The motor of a thin servo turns this wheel, the fastest in its train after the motor itself. The wheel is fixed on a small steel pinion that runs on a pin. Heights are from the gear deck.
- Driving pinion: 8 teeth, module 0.3, 20°, profile shift 0.55, tips 3.24 mm; 5.2 mm away; teeth from -0.5 to 1.1 high.
- Reduction 3.4:1 within 2%.
- Seat: the carrying pinion's eight teeth (module 0.3, 20°, shift 0.65), ground to 2.8 mm over the tips, from 0.1 to 0.75 high.
- Room: a round well of 8.5 mm; another wheel passes at 0.9.
- 0.016 N m at stall, 9,400 rpm.
- A tight spot here would hold the motor. Another 73:1 follows before the output, so play matters little.

27 teeth give 3.375:1. The standard centre distance would be 5.25 mm, so at 5.2 mm the wheel takes a profile shift of -0.71. Its 8.26 mm tips clear the well by 0.12 mm.

At stall the teeth carry 0.016 N m / 4.05 mm = 4 N. At a tooth's tip it has a lever of 0.43 mm on a root 0.35 mm thick and 0.65 mm wide: 6 x 4 N x 0.43 mm / (0.65 mm x (0.35 mm)²) is about 130 MPa. Half-hard brass yields at about 300 MPa, so it is strong enough, and saves hardening and grinding a thin disc.

The bore is broached to the pinion's own tooth form: to size on the flanks, which carry the torque, and 0.02 mm tight on the tips, which hold and centre the wheel. The 0.65 mm width fills the seat.

Each tooth is thinned by 0.026 mm, so that small errors of cutting or centring cannot jam the mesh. Divided by 73, this play hardly reaches the output.

The model, in CadQuery:

```python
"""Brass wheel. Its underside is at z = 0, which lies 0.1 above the gear deck."""

import math
import cadquery as cq

FINE = 0.3
FIRST_WHEEL = (FINE, 27, -0.71, 20)
FIRST_PINION = (FINE, 8, 0.65, 20)
FIRST_WHEEL_D = 8.26
BACKLASH = 0.006  # off each tooth of the carrying pinion, whose form the bore takes
FAST_BACKLASH = 0.026  # off the teeth of the first three wheels: a tight spot there would hold the motor, and the output hardly feels their play
FIRST_STUB = (2.8, 2.3)
PRESS = 0.02
BRASS_WHEEL_W = 0.65


def polar(r, angle):
    return r * math.cos(angle), r * math.sin(angle)


def half_tooth(gear, r, thin=BACKLASH):
    """Half the angle that an involute tooth spans at radius r."""
    module, teeth, shift, angle = gear
    alpha = math.radians(angle)
    roll = math.acos(min(module * teeth / 2 * math.cos(alpha) / r, 1))
    return (math.pi / 2 + 2 * shift * math.tan(alpha) - thin / module) / teeth + math.tan(alpha) - alpha - math.tan(roll) + roll


def toothed(gear, outside, thin=BACKLASH):
    """A spur gear's outline with round roots and a tooth on +x."""
    module, teeth, shift, angle = gear
    tip, root = outside / 2, module * (teeth / 2 - 1.25 + shift)
    start = max(module * teeth / 2 * math.cos(math.radians(angle)), root + 0.25 * module)
    radii, pitch = [start + (tip - start) * f for f in (0, 0.2, 0.55, 1)], math.tau / teeth
    outline = cq.Workplane("XY").moveTo(*polar(start, -half_tooth(gear, start, thin)))
    for k in range(teeth):
        rising = [polar(r, k * pitch - half_tooth(gear, r, thin)) for r in radii]
        falling = [polar(r, k * pitch + half_tooth(gear, r, thin)) for r in reversed(radii)]
        outline = (
            outline.spline(rising[1:], includeCurrent=True)
            .threePointArc(polar(tip, k * pitch), falling[0])
            .spline(falling[1:], includeCurrent=True)
            .threePointArc(polar(root, (k + 0.5) * pitch), polar(start, (k + 1) * pitch - half_tooth(gear, start, thin)))
        )
    return outline.close()


def broached(gear, stub):
    """A wheel's bore: its pinion's stub teeth, to size on their flanks and tight on their round tips."""
    stub_d, pilot = stub
    root, tip, pitch = pilot / 2, (stub_d - PRESS) / 2, math.tau / gear[1]
    radii = (root, (root + tip) / 2, tip)
    bore = cq.Workplane("XY").moveTo(*polar(root, -half_tooth(gear, root)))
    for k in range(gear[1]):
        rising = [polar(r, k * pitch - half_tooth(gear, r)) for r in radii]
        falling = [polar(r, k * pitch + half_tooth(gear, r)) for r in reversed(radii)]
        bore = (
            bore.threePointArc(rising[1], rising[2])
            .threePointArc(polar(tip, k * pitch), falling[0])
            .threePointArc(falling[1], falling[2])
            .threePointArc(polar(root, (k + 0.5) * pitch), polar(root, (k + 1) * pitch - half_tooth(gear, root)))
        )
    return bore.close()


gear = FIRST_WHEEL
outside = FIRST_WHEEL_D
width = BRASS_WHEEL_W
bore = broached(FIRST_PINION, FIRST_STUB)
thin = FAST_BACKLASH

result = toothed(gear, outside, thin).extrude(width).cut(bore.extrude(width))
```
